Keep a 21 V battery pack and its circuit board from touching the earthed steel floor beneath them. That is this part's whole job, and it must not feed a fire.

Origin: the middle of the tray's lower front edge; x across, y rearward. All sizes in mm.

- Floor: flat to x ±38 and back to y 383. The cell holders stand 0.25 above it, the board 3.
- Six posts, 4.2 across, at x ±31.5 and y 32.5, 146 and 364. The rear four hold the cell block down.
- A 6 mm service hole at x −5, y 47, to be kept open.

The part goes in from above, past a front collar that reaches back to y 16.5. At the rear, two upright sheet cheeks start at y 368.7, their inner faces at x ±35.8; the nuts on them, at y 373.5, stick in to x ±34.3. Cells may reach 60 °C. Order quantity: 20,000 a year.

At 21 V almost any plastic film insulates well enough, so flame rating and fit decide. I use self-adhesive polycarbonate film, V0 grade, 0.25 mm thick, which just fills the space under the cell holders. A steel-rule die cuts it flat in one piece.

It is 74 mm wide, which keeps its edges 1 mm inside the flat floor, clear of the bends.

The outline follows the way in. The front edge starts at y 17, just behind the collar, so the film drops straight down. The front of the board is then over bare steel, with 3 mm of air between. Towards the rear the film narrows to 67 mm and passes between the nuts with 0.8 mm on each side; its slanted shoulders clear the cheeks by 0.36 mm. It ends at y 381, short of the rear bend.

The post holes are 4.6 mm, 0.2 mm clear all round, so six posts can enter together. At least 3 mm of film remains beside each, enough for the die. The service hole repeats the floor's 6 mm.

The part in CadQuery (millimetres):

```python
"""Lower liner; z = 0 is its underside, 1 mm above the tray's lower edge."""

import cadquery as cq

LENGTH = 385
COVER_Y = 17
SCREW_Y = (37.5, 192, 373.5)
SERVICE_HOLE, SERVICE_D = (-5, 47), 6
POST_X, BOARD_POST_Y = 31.5, (32.5, 146)  # posts; the rear pair's y is BLOCK_Y + EAR_Y
REAR_HALF = 34
CHEEK_Y = SCREW_Y[-1] - 4.8
FILM = 0.25
BLOCK_Y = 255
EAR_Y = BLOCK_Y - BOARD_POST_Y[1]
POSTS = [(s * POST_X, y) for y in (*BOARD_POST_Y, BLOCK_Y + EAR_Y) for s in (-1, 1)]
LINER_HALF, LINER_Y, LINER_HOLE = 37, (COVER_Y, LENGTH - 4), 4.6
LINER = [
    (LINER_HALF, LINER_Y[0]),
    (LINER_HALF, CHEEK_Y - 1.5),
    (REAR_HALF - 0.5, CHEEK_Y + 1.5),
    (REAR_HALF - 0.5, LINER_Y[1]),
]


def mirrored(half):
    """The right half of a row of corners with its left half before it."""
    return [(-x, y) for x, y in reversed(half)] + list(half)


liner = (
    cq.Workplane("XY")
    .polyline(mirrored(LINER))
    .close()
    .extrude(FILM)
    # shoulders, then end corners
    .edges("|Z").edges("not (<Y or >Y)").fillet(1)
    .edges("|Z").edges("<Y or >Y").fillet(2)
    .faces(">Z").workplane(origin=(0, 0, 0))
    .pushPoints(POSTS).hole(LINER_HOLE)
    .pushPoints([SERVICE_HOLE]).hole(SERVICE_D)
)

result = liner
```
